- Carries a small claw on the end of an air cylinder's rod. Datum: rod axis at the bracket's rear face; x sideways, y up, z forward.
- The rod ends in an M8 thread that reaches z = 13. Nuts clamp from both sides.
- The claw's 28 mm wide flange bears on the front, with M3 screws at x = ±7, y = 43. The underside of the claw's plate is at y = 33, and its pads grip at y = 37.
- Its servo hangs ahead: case x −24.1 to 16.3, y −8.2 to 28.5, z 14 to 34; ears at y = 18.5 to 21, out to x = −31.2. Its lead leaves toward −x at y = −4.2, z = 24.
- The lead needs a P-clip beside the servo, with its M3 screw at y = −12, z = 11.
- Load: 37 N push along the rod, met at claw height; bottle of 120 g, 99 mm ahead.
- One a year. Dry room.

An upright plate square to the rod carries the claw, and a wing bent forward on the servo's side carries the clip. Both come from one piece of 3 mm aluminium with one bend.

The upright is 30 mm wide, from y = −16 to 48, with a 9 mm hole for the rod and two 3.4 mm holes for the claw. A 14 × 16 window sits between them, and beside it is the weakest section: 16 × 3² / 6 = 24 mm³. The 37 N push acts 21 mm above the window's lower edge, so it gives 777 / 24 = 32 MPa. The bottle's 117 N·mm bends the upright the other way and takes off about 5.

The wing's inner face passes the servo with 1.4 mm to spare and stays below its ears. It is full height for the first 16 mm, where the clip's thread sits. Beyond that only a 5 mm strip runs on to z = 31, which leaves the lead's exit open.

The clip's hole is drilled and tapped after bending.

CAD program (CadQuery, mm):

```python
"""Claw bracket. Square to the rod: y is up. The guard reaches forward past the servo's near end and takes the lead's clip."""

import math
import cadquery as cq

SHEET = 2  # not this bracket's thickness
PLATE = 3  # this bracket's thickness
TRAY_T = 1.5
BEND_R = {TRAY_T: 1.5, SHEET: 2, PLATE: 4}  # inside radius
CLEAR = {3: 3.4, 4: 4.5, 5: 5.5, 8: 9}  # clearance holes
UPRIGHT_W = 30
UPRIGHT_V = (-16, 48)
UPRIGHT_WINDOW = (14, 16, 24)  # width, height, centre
GUARD_Y, GUARD_V, GUARD_ROOT, GUARD_L = -28.5, (5, 10), 16, 31
TIE_AT = (11, -12)
FLANGE_SCREWS = (-7, 7)
FLANGE_SCREW_V = 43


def angle_section(plane, corner, foot_to, height, t):
    """A sheet of thickness t along x = corner .. foot_to, bent up at the corner."""
    way, r = math.copysign(1, foot_to - corner), BEND_R[t]
    centre = corner + way * (r + t)
    return (
        plane.moveTo(centre, 0)
        .lineTo(foot_to, 0)
        .lineTo(foot_to, t)
        .lineTo(centre, t)
        .tangentArcPoint((corner + way * t, r + t), relative=False)
        .lineTo(corner + way * t, height)
        .lineTo(corner, height)
        .lineTo(corner, r + t)
        .tangentArcPoint((centre, 0), relative=False)
        .close()
    )


half, (low, top) = UPRIGHT_W / 2, UPRIGHT_V

face = (
    cq.Workplane("XY")
    .polyline([(GUARD_Y, low), (half, low), (half, top), (-half, top), (-half, GUARD_V[1]), (GUARD_Y, GUARD_V[1])])
    .close()
    .extrude(GUARD_L)
    .edges("|Z and (not <X)")
    .fillet(4)
)
window = (
    cq.Workplane("XY")
    .center(0, UPRIGHT_WINDOW[2])
    .rect(*UPRIGHT_WINDOW[:2])
    .extrude(GUARD_L)
    .edges("|Z")
    .fillet(4)
)
notch = (
    cq.Workplane("YZ", origin=(GUARD_Y, 0, 0))
    .polyline([(low - 5, GUARD_ROOT), (GUARD_V[0], GUARD_ROOT), (GUARD_V[0], GUARD_L + 5), (low - 5, GUARD_L + 5)])
    .close()
    .extrude(PLATE)
    .edges("|X")
    .fillet(2)
)
tie = cq.Workplane("YZ", origin=(GUARD_Y, 0, 0)).center(*TIE_AT[::-1]).circle(3 / 2).extrude(PLATE)

bracket = (
    angle_section(cq.Workplane("XZ", origin=(0, low, 0)), GUARD_Y, half, GUARD_L, PLATE)
    .extrude(low - top)
    .intersect(face)
    .cut(window)
    .cut(notch)
    .cut(tie)
    .copyWorkplane(cq.Workplane("XY", origin=(0, 0, PLATE)))
    .pushPoints([(0, 0)])
    .hole(CLEAR[8])
    .pushPoints([(x, FLANGE_SCREW_V) for x in FLANGE_SCREWS])
    .hole(CLEAR[3])
)

result = bracket
```
